The top cover of a driverless carrier is a 2 mm steel sheet that fitters take off for service, and along each end of the body it needs something to rest on and screw into. The body is 980 mm wide and 1,500 mm long with 110 mm corner radii, and its wall is 2 mm sheet, ending flush under the cover. Four M5 button-head screws, 8 mm long, come down through the cover, 20 mm in from the end face, at 120 and 360 mm to either side of the centreline. Along the sides, 30 mm wide strips do the same job and stop 630 mm from the vehicle's middle, where this part takes over. The threads must survive repeated use. Two go into each of 150 vehicles a year.

The cover's screws need real thread, and 2 mm sheet like the wall's would give an M5 only two and a half turns. I use 5 mm S235, which gives six. The 8 mm screws pass 2 mm of cover and still fill the whole thread.

The part is one flat U, laser-cut, running round both corners to meet the side strips at 630 mm. In one piece, it holds the thin wall's top edge to its curve between the seams.

It is about 30 mm wide, to match the side strips. The screws then sit 18 mm from its outer edge and 12 mm from its inner one. A 0.2 mm gap to the wall lets it drop in for welding from below, so the face under the cover stays flat. The holes are tapped after welding, so heat can't spoil the threads.

The part in build123d (millimetres):

```python
"""End rim."""

from build123d import *

SHEET = 2
STRIP_T = 5
WELD_GAP = 0.2
LENGTH, WIDTH, CORNER_R = 1500, 980, 110
END_Y = LENGTH / 2
SEAM_Y = 630
RIM_W = 30
DECK_INSET = 20
DECK_END_PITCH = 240
DECK_END_SCREWS = [(DECK_END_PITCH * (k - 1.5), DECK_INSET - END_Y) for k in range(4)]


def holes(spots, d, z=0, deep=None):
    """Holes down from height z: through, or blind."""
    with Locations([(x, y, z) for x, y in spots]):
        Hole(d / 2, deep)


def end_plan(outer, inner, back, ahead=0):
    """The front of the body's plan up to y = -back, between two offsets inward; inner None leaves it solid."""
    with BuildSketch() as plan:
        with Locations((0, -ahead)):
            RectangleRounded(WIDTH - 2 * outer, LENGTH - 2 * outer, CORNER_R - outer)
            if inner is not None:
                RectangleRounded(WIDTH - 2 * inner, LENGTH - 2 * inner, CORNER_R - inner, mode=Mode.SUBTRACT)
        with Locations((0, -back)):
            Rectangle(2 * WIDTH, 2 * LENGTH, align=(Align.CENTER, Align.MIN), mode=Mode.SUBTRACT)
    return plan.sketch


with BuildPart() as rim:
    extrude(end_plan(SHEET + WELD_GAP, SHEET + RIM_W, SEAM_Y), STRIP_T)
    holes(DECK_END_SCREWS, 5)

result = rim.part
```
